Please design the body of a 100 mm air suction cup. Jets sweep over its shallow dish and hold a sheet 0.6 mm off its rim. Heights are from the rim plane.

The nozzle's Ø24 head seats at 3 mm. Air leaves its stem between 3 and 4.5 mm and enters grooves in the head, which begin inside Ø21. Its M14 × 0.75 thread runs from 4.5 to 8.5 mm and is tightened from the back with an 8 × 1.6 mm blade.

In the back, a central G1/8 fitting has an 8 mm stud, and four M4 bracket screws sit on Ø92, the first at 45°. Three rubber pads press into the rim on Ø92, the first at 30°; their heads are Ø5, their stems 4 mm long with Ø3.5 barbs.

Lift is 46 N, proof pressure 0.75 MPa. Keep it under 22 mm high, in a bright blue that cannot flake. We need 2,000 a year.

The height follows from the stack: 8.5 mm free for the stud, 5.5 mm of nozzle stem and 3 mm of dish make 17 mm.

The dish opens to Ø85. For 46 N it needs a mean suction of 8 kPa, and it leaves a flat rim 6.5 mm wide for the pads. A cone of about 5° leads the jets out from a Ø26 floor. Above the floor, a ring chamber of Ø21 × 1.5 mm feeds the grooves. The nozzle's thread ends in a relief 1.5 mm wide, where the tool can run out.

The M4 threads are 8 mm deep and blind, and leave 6.3 mm of metal above the rim plane. The pad holes are Ø3 × 6 mm, so the barbs are squeezed by 0.5 mm and trapped air has room.

I turn it from 6061-T6 bar and anodise it blue. At 2,000 a year a casting die is hard to justify, and casting alloys dye poorly. Rim, cone and seat are cut in one chucking, which keeps the air gap even.

The part in build123d (millimetres):

```python
"""Body 100."""

from math import radians, tan
from types import SimpleNamespace as Sizes
from build123d import *

G1_8 = Sizes(name="G1/8", d=9.73, pitch=0.907, drill=8.8, angle=55)  # ISO 228
M4 = Sizes(name="M4", d=4, pitch=0.7, drill=3.3, angle=60)
M14_FINE = Sizes(name="M14x0.75", d=14, pitch=0.75, drill=13.25, angle=60)  # DIN 13
LARGE_PORT = Sizes(thread=G1_8, mouth_d=10.7, step_d=0, step_h=0)
LARGE_STEM = Sizes(
    thread=M14_FINE, h=5.5, neck_d=9, tip_chamfer=0.5, newton_metres=3,
    room_h=1,  # from its tip to the port's shoulder
    slots=3, slot_w=2, slot_l=11, funnel_d=5,  # they feed the chamber, and take an 8 x 1.6 blade through the port
)
LARGE_PAD = Sizes(
    d=5,
    head_h=0.6, stem_d=3.05, stem_h=4, barb_d=3.5, barb_h=1.5, hole_d=3, hole_h=6,
)
PADS, PAD_ANGLE = 3, 30  # evenly spaced
CUP_100 = Sizes(
    d=100, rim_chamfer=1, port=LARGE_PORT, stem=LARGE_STEM, pad=LARGE_PAD, pad_circle=92,
    h=17,
    mount=M4, mount_circle=92, mount_mouth_d=6,
    dish_d=85, floor_d=26, head_d=24,
    dish_h=3, chamber_d=21, jets=6, jet_h=0.9,
    lift_newtons=46, payload_kg=1,
)
BACK_CHAMFER = 0.5
LIP = 0.5  # 45 degree ramp from the cone to the rim
LEAD_IN = 0.3
STEM_LEAD_IN = 0.1  # the mouth of the nozzle's thread is chamfered from its core to this far outside it
MOUNTS, MOUNT_ANGLE = 4, 45
MOUNT_DEPTH = 2  # full thread, in diameters
TAP_ROOM = 3  # drilled past the thread, in pitches
DRILL_POINT = 140
CHAMBER_H = 1.5  # the body's ring chamber, and the nozzle's neck within it
RELIEF, RELIEF_H = 0.2, 1.5  # groove at the end of the nozzle's thread in the body: depth beyond the thread, and width


def point_h(d):
    """Length of a drill's point."""
    return d / 2 / tan(radians(DRILL_POINT / 2))


def mount_depths(cup):
    """Depth of a mounting hole's thread, and of its tap drill's full diameter."""
    thread_h = MOUNT_DEPTH * cup.mount.d
    return thread_h, thread_h + TAP_ROOM * cup.mount.pitch


def shoulder_z(cup):
    """Where the nozzle's bore ends and the port's thread begins."""
    return cup.dish_h + cup.stem.h + cup.stem.room_h


def circle_at(part, d, z):
    """The part's round edge of diameter d at height z."""
    circles = part.edges().filter_by(GeomType.CIRCLE)
    return [edge for edge in circles if abs(2 * edge.radius - d) < 1e-3 and abs(edge.arc_center.Z - z) < 1e-3]


cup = CUP_100

port, stem, mount, pad = cup.port, cup.stem, cup.mount, cup.pad
thread_h, drill_h = mount_depths(cup)
with BuildPart() as body:
    with BuildSketch():
        Circle(cup.d / 2)
    extrude(amount=cup.h)
    chamfer(circle_at(body, cup.d, cup.h), BACK_CHAMFER)
    chamfer(circle_at(body, cup.d, 0), cup.rim_chamfer)

    # Conical dish; the nozzle seats on its floor
    with BuildSketch(Plane.XZ):
        Polygon((0, 0), (cup.dish_d / 2, 0), (cup.dish_d / 2 - LIP, LIP), (cup.floor_d / 2, cup.dish_h), (0, cup.dish_h), align=None)
    revolve(axis=Axis.Z, mode=Mode.SUBTRACT)

    # Ring chamber, and the nozzle's thread with its relief
    with Locations(Pos(0, 0, cup.dish_h) * Rot(180, 0, 0)):
        CounterBoreHole(stem.thread.d / 2, cup.chamber_d / 2, CHAMBER_H, stem.h)
    chamfer(circle_at(body, stem.thread.d, cup.dish_h + CHAMBER_H), STEM_LEAD_IN)
    with BuildSketch(Plane.XY.offset(shoulder_z(cup))):
        Circle(stem.thread.d / 2 + RELIEF)
    extrude(amount=-RELIEF_H, mode=Mode.SUBTRACT)

    # Port, with a step in its mouth only if step_h is above 0 (here it is 0), and blind mounting threads
    with Locations((0, 0, cup.h)):
        CounterSinkHole(port.thread.d / 2, port.mouth_d / 2, counter_sink_angle=90)
        if port.step_h:
            Hole(port.step_d / 2, port.step_h)
        with PolarLocations(cup.mount_circle / 2, MOUNTS, MOUNT_ANGLE):
            CounterSinkHole(mount.d / 2, cup.mount_mouth_d / 2, thread_h, counter_sink_angle=90)
            Hole(mount.drill / 2, drill_h)
            with Locations((0, 0, -drill_h)):
                Cone(0, mount.drill / 2, point_h(mount.drill), align=(Align.CENTER, Align.CENTER, Align.MAX), mode=Mode.SUBTRACT)

    # Holes for the pads
    with PolarLocations(cup.pad_circle / 2, PADS, PAD_ANGLE):
        with Locations(Rot(180, 0, 0)):
            CounterSinkHole(pad.hole_d / 2, pad.hole_d / 2 + LEAD_IN, pad.hole_h, counter_sink_angle=90)

result = body.part
```
